The paper door of a printer hangs under a desk's front edge and swings forward and down about its lower edge. Two magnets hold it shut; opening takes about 9 N at the pull, an estimate still to be tested. Design that pull, for two or three fingertips from below.

Datum: the middle of the door's upper edge, on its outer face. The door is a painted steel sheet, 137 mm wide, 77 high and 1.5 thick. It has two 3.4 mm holes, 25 mm left and right and 11.5 mm down, for M3 × 5 screws from inside. The paper slot is just above the door, so stay below its edge.

The desk's edge overhangs the door by 10 mm. Nothing may stand out further, or people will brush against it.

The part is in plain view, should match the door and gets wiped with alcohol. We make 60 printers a year.

Fingers come from below, so the pull is a hooked bar: a root 7 mm high against the door and a lip that hangs down in front of it.

- It stands 9.5 mm out, which keeps it 0.5 mm behind the desk's edge.
- The lip is 1.5 mm thick and leaves a groove 8 mm deep and 11 mm high for the fingertips. The bar is 74 mm wide.
- The groove needs that depth: a fingertip is 10 mm thick or more and gives by some 2 mm. A bar 8 mm out with a 2 mm lip would leave 6 mm, 2 mm too little, and only the fingertip's end would get behind the lip. 8 mm takes a 10 mm fingertip, and more of a thicker one than 6 mm would.
- At 9 N the lip sees at most 9 × 11 / 27.8 mm³ = 3.6 MPa.
- Two M3 threads enter the root from behind. Their core holes end 3.5 mm short of the front, so the face stays whole.
- The upper front edge has a 3 mm radius.

I mill it from 6061 flat bar, tumble it and powder coat it like the door. An extruded profile would suit the shape, but 60 pieces of 74 mm are 4.4 m a year, which does not repay a die.

The model, in CadQuery:

```python
"""Door pull. The origin is the middle of its upper rear edge, 8 mm below the datum; its front looks to -Y."""

import cadquery as cq

SIDES = (-1, 1)
PITCH = 0.5  # M3
SKIN = 1.5  # the door's sheet, between screw heads and pull
PULL_W, PULL_HIGH, PULL_PROUD, PULL_ROOT, PULL_LIP, PULL_R = 74, 18, 9.5, 7, 1.5, 3
SCREW_D, SCREW_LENGTH = 3, 5
PULL_SCREWS = [(s * 25, -PULL_ROOT / 2) for s in SIDES]


def tap_blind(piece, places, d, length):
    """The thread goes two pitches past the screw, the core hole five."""
    under_heads = cq.Workplane("XZ", origin=(0, SKIN, 0)).pushPoints(places)
    thread = under_heads.circle(d / 2).extrude(length + 2 * PITCH)
    core = under_heads.circle((d - PITCH) / 2).extrude(length + 5 * PITCH)
    return piece.cut(thread).cut(core)


pull = (
    cq.Workplane("YZ")
    .polyline([
        (0, 0),
        (-PULL_PROUD, 0),
        (-PULL_PROUD, -PULL_HIGH),
        (PULL_LIP - PULL_PROUD, -PULL_HIGH),
        (PULL_LIP - PULL_PROUD, -PULL_ROOT),
        (0, -PULL_ROOT),
    ])
    .close()
    .extrude(PULL_W / 2, both=True)
    .edges("|X and >Z")
    .edges("<Y")
    .fillet(PULL_R)
)

result = tap_blind(pull, PULL_SCREWS, SCREW_D, SCREW_LENGTH)
```
